An idler gear in a robot's wrist runs on one ball bearing, 12 x 28 x 8 mm, and needs a fixed axle. The axle stands in a reamed 16 mm hole through the gear case's 10 mm aluminium floor, whose far side is splashed with water while the near side is full of grease; above that floor the gear lies at 2 to 12 mm, the bearing at 4 to 12, and the lid's inner face at 19.25. Two meshes push the gear sideways with 1.1 kN together at peak, in both directions, and 600 axles are needed a year.

The axle must stand square, hold the bearing's inner ring and close the hole.

Its foot is 16.04 mm in the 16 mm hole. That press fit carries the side load and keeps grease in and water out. It is 9.5 mm long, so it stays inside the floor. A 20 mm collar, 1.5 mm thick, seats on the floor and sets the height, still 0.5 mm below the gear. A 16 mm step then lifts the bearing to 4 mm and touches only its inner ring.

The bearing sits on a 12 mm journal with a circlip groove at 12 mm. The journal ends at 18.8 mm, 0.45 short of the lid, so the lid stops the axle if it ever creeps.

Bending stays under 30 MPa. The pin is turned from 42CrMo4, hardened to 38 HRC and ground on its seats.

The part in FreeCAD (millimetres):

```python
"""Idler pin. Z runs along its axis toward the lid; the floor that the collar seats on lies at z = 78, so take 78 off for heights above it."""

import FreeCAD as App
import Part
from FreeCAD import Vector

PRESS = 0.02  # a pressed shaft is this much larger than its bore


def corners(u0, u1, v0, v1):
    return [(u0, v0), (u1, v0), (u1, v1), (u0, v1)]


def revolved(profile):
    """The solid that an outline of (radius, height) sweeps about Z."""
    points = [Vector(r, 0, z) for r, z in profile]
    face = Part.Face(Part.makePolygon(points + points[:1]))
    return face.revolve(Vector(0, 0, 0), Vector(0, 0, 1), 360)


CLIP_GROOVE = (11.5, 1.1)  # DIN 471, 12 mm shaft
SPUR_END = 90
lead = 0.3
seat = (16 + 2 * PRESS) / 2

# the lid keeps it in
IDLER_PIN = [
    (0, 68.5),
    (seat - lead, 68.5), (seat, 68.5 + lead), (seat, 78),
    (10 - lead, 78), (10, 78 + lead), (10, 79.5 - lead), (10 - lead, 79.5),
    (8, 79.5), (8, 82 - lead), (8 - lead, 82),
    (6, 82), (6, 96.8 - lead), (6 - lead, 96.8),
    (0, 96.8),
]
SPUR_GROOVE = corners(CLIP_GROOVE[0] / 2, CLIP_GROOVE[0], SPUR_END, SPUR_END + CLIP_GROOVE[1])

result = revolved(IDLER_PIN).cut(revolved(SPUR_GROOVE))
Part.show(result)
```
